Two long rails carry the bed inside a casket, one at each side. The bed hangs from lifts at its ends, which can be set to different heights.
- Datum: mid-length, at the height of the lifts' pins. The pins are 12 mm across, 1,919 mm apart, and enter the rail 28.5 mm from its inner side.
- One end may stand 90 mm higher than the other.
- The end walls' lining is 982 mm from the middle.
- A 12 mm plywood deck is fixed beneath. Its upper face is 14 mm below the datum, and it may be grooved 4 mm deep for the rail. Its screws, 4 x 30 mm, come from below at 0, 440 and 880 mm either side of the middle.
- Load: a body of 1,325 N, spread along the bed, possibly all over one rail.
- Hidden under padding. 600 a year.

Raising one end by 90 mm over 1,919 mm lengthens the distance between the pins by 90² / (2 x 1,919) = 2.1 mm. So the head hole is round, 12.5 mm, and the foot hole is a slot 3 mm longer, running outwards.

The rail is ash, sawn to 30 x 50 mm. With the whole body over one rail the moment is 1,325 x 1,919 / 8 = 318 N m, and the stress stays under 30 MPa even at the middle screw hole. The 30 mm thickness just houses the 28.5 mm of pin.

The pins sit 18 mm above the lower edge, so the rail drops 4 mm into the deck's groove. At 1,952 mm long it clears the lining by 6 mm at each end and leaves 7 mm of wood beyond the slot. Five pilots, 2.8 mm across and 24 mm deep, take the deck's screws.

CAD program (CadQuery, mm):

```python
"""Bed rail. On its side, with a hole for the head trunnion and a slot for the foot trunnion."""

import cadquery as cq

LENGTH = 2108
PLY = 18
WALL_OUT = 52
WALL_IN = WALL_OUT + PLY
FLOOR = 2 * PLY  # top of the bottom
LONG_PILOT = (2.8, 24)
MEDIUM = 5
LIFT_IN, STROKE, BED_GAP = 12, 90, 4  # the lowered bed and its carriers hang clear of the bottom
LIFT_X = LENGTH / 2 - WALL_IN - LIFT_IN
SLIDER = (40, 20, 130)
CARRIER_LOW = 26
CARRIER_Z, CARRIER_X = FLOOR + BED_GAP + CARRIER_LOW + STROKE, LIFT_X - (SLIDER[1] + MEDIUM) / 2
DECK, DECK_Z, HOUSING, DECK_SCREWS = (1898, 552, 12), FLOOR + BED_GAP + STROKE, 4, (-880, -440, 0, 440, 880)
RAIL = (1952, 30, 50)
RAIL_SLOT = 3
RAIL_Z = DECK_Z + DECK[2] - HOUSING
RAIL_HOLE = 12.5


def pilot(d, deep):
    """A drilled hole with its point, going up y from the origin."""
    return (
        cq.Workplane("XY")
        .polyline([(0, 0), (d / 2, 0), (d / 2, deep), (0, deep + 0.3 * d)])
        .close()
        .revolve(360, (0, 0, 0), (0, 1, 0))
    )


RAIL_LOW = RAIL_Z - CARRIER_Z

trunnions = (
    cq.Workplane("XY")
    .moveTo(-CARRIER_X, 0)
    .circle(RAIL_HOLE / 2)
    .moveTo(CARRIER_X + RAIL_SLOT / 2, 0)
    .slot2D(RAIL_SLOT + RAIL_HOLE, RAIL_HOLE)
    .extrude(RAIL[1], both=True)
)

part = (
    cq.Workplane("XY")
    .box(RAIL[0], RAIL[2], RAIL[1])
    .translate((0, RAIL_LOW + RAIL[2] / 2, 0))
    .cut(trunnions)
)
for x in DECK_SCREWS:
    part = part.cut(pilot(*LONG_PILOT).translate((x, RAIL_LOW, 0)))

result = part
```
